Between the spinning blade rows of a turbomolecular pump stand fixed rows that pass the gas on downward. Design the row for the pump's lower end, where compression matters more than flow.

- The rotor is one piece and already in place. The row must enter from the sides, between two spinning rows 6 mm apart.
- Datum: the face on which the row's rim rests. Rotor blades pass 1 mm below it and 5 mm above it, and can shift 0.4 mm.
- Rotor hub: 140 mm across. Blade tips: 176 mm.
- Rotor blades stand at 20°, upper edges leading clockwise from above.
- Spacer rings of 178 mm bore pinch the rim from both sides. Their centring wall is 186.08 mm across.
- The gas holds chlorine and fluorine compounds. The rotor sheds heat to this part by radiation.
- Three such rows per pump, 1,500 rows a year.

A closed ring could not pass the rotor, so each row is two equal half discs, 3,000 a year. That number pays for a die: the halves are slit, bent and blanked from 0.5 mm sheet. 5052-H32 takes the bends, whose inside radius is one sheet thickness.

Each half has 18 blades, bent up at 20° against the slope of the rotor's. They rise to about 3.6 mm, which leaves 1.4 mm to the row above and lets the half slide in.

At the blades' roots the pitch is 13 mm. A 9 mm chord leaves room for the slits and a rib of about 2.3 mm, so the flat blanks don't overlap. The split runs through a rib and leaves 1 mm on each half.

The bore is 143 mm, 1.5 mm from the hub. The slits end just inside the spacers' 178 mm bore, so the pinched rim, out to 185.4 mm, is unbroken. Black nickel resists the gas and takes up the rotor's heat.

The model, in CadQuery:

```python
"""Lower stator."""

from math import cos, radians, sin, tan
import cadquery as cq

TIP_R = 88
HUB_GAP = 1.5
RIM_R = 93
SPLIT_GAP = 0.3
HUB_R, ANGLE, STATOR_BLADES, RIM_T = 70, 20, 36, 0.5
STATOR_HUB, SHEET_RIM_R, SLIT = 2.5, RIM_R - 0.3, 0.8


def sheet_blades(hub_r, stator_blades):
    """Span, chord and places of the blades of a sheet stator half; y runs from a blade's bend to its free edge."""
    root, pitch = hub_r + HUB_GAP + STATOR_HUB + SLIT, 360 / stator_blades
    places = cq.Workplane("XY").polarArray((root + TIP_R) / 2, pitch / 2, pitch, stator_blades // 2, fill=False)
    return TIP_R - root, round(2 * root * tan(radians(pitch / 2)) - 4), places


span, chord, places = sheet_blades(HUB_R, STATOR_BLADES)
t, angle = RIM_T, radians(ANGLE)
leg = chord + 0.6 * t * angle  # the outside of a bend stretches
x, z = leg * cos(angle) - chord / 2, leg * sin(angle)
bend = -chord / 2 - t * tan(angle / 2)
blade = (
    cq.Workplane("YZ")
    .polyline([(-chord / 2 - SLIT, 0), (-chord / 2, 0), (x, z), (x - t * sin(angle), z + t * cos(angle)),
               (bend, t), (-chord / 2 - SLIT, t)])
    .close()
    .extrude(span / 2, both=True)
    .edges("|X").edges(cq.selectors.NearestToPointSelector((0, -chord / 2, 0))).fillet(2 * t)
    .edges("|X").edges(cq.selectors.NearestToPointSelector((0, bend, t))).fillet(t)
)

# each blade is slit on three sides and bent up, against the slope of the rotor's
half = (
    cq.Workplane("XY")
    .circle(SHEET_RIM_R)
    .circle(HUB_R + HUB_GAP)
    .extrude(t)
    .intersect(
        cq.Workplane("XY", origin=(0, SPLIT_GAP / 2, 0))
        .box(2 * RIM_R, RIM_R, t, centered=(True, False, False))
    )
    .cut(places.box(span + 2 * SLIT, chord + 2 * SLIT, t, centered=(True, True, False), combine=False))
    .union(places.eachpoint(lambda place: blade.val().moved(place)))
)

result = half
```
